- Surrounds a rubber washer that seals the thread of an adjusting screw against 10.3 bar of air.
- Datum: floor of a round seat in an aluminium cap, 17.5 mm across and 1.6 deep.
- Screw: 7/16-20, 11.11 mm across, through the middle. The threads in cap and nut have 90° countersinks, 11.7 mm across, that face the washer.
- Washer: nitrile, 9 × 13 × 2.5 mm when free, stretched onto the thread. It has to be forced into the thread's root.
- A jam nut, 17.46 mm across flats, comes down from above and must lock hard, metal on metal, without marking the cap.
- Loosened and tightened at each adjustment, in damp air.
- 4,000 a year.

The nut needs a hard, flat seat of fixed height, so the ring is steel. A free-cutting grade suits a plain ring drilled, turned and parted off the bar, and zinc plating keeps off rust.

Thickness is the size that matters, and it is ground. At 2.1 mm the ring stands 0.5 mm above the cap, so the nut lands on steel and never touches the aluminium. It also squeezes the 2.5 mm washer by 0.4 mm.

The 14 mm bore leaves the stretched washer almost no room to spread. Its rubber, π/4 × (13² - 9²) × 2.5 = 173 mm³, slightly overfills the space of about 168 mm³ that ring, screw and both countersinks leave, the thread's root included, so the nut forces it into the root. The 17.3 mm outside drops into the seat with 0.1 mm a side and keeps the ring centred.

CAD program (build123d, mm):

```python
"""Seal ring."""

from build123d import *

SEAL_SEAT_D = 17.5
SEAL_RING_D, SEAL_RING_BORE, SEAL_RING_T = SEAL_SEAT_D - 0.2, 14, 2.1

with BuildPart() as ring:
    with BuildSketch():
        Circle(SEAL_RING_D / 2)
        Circle(SEAL_RING_BORE / 2, mode=Mode.SUBTRACT)
    extrude(amount=SEAL_RING_T)

result = ring.part
```
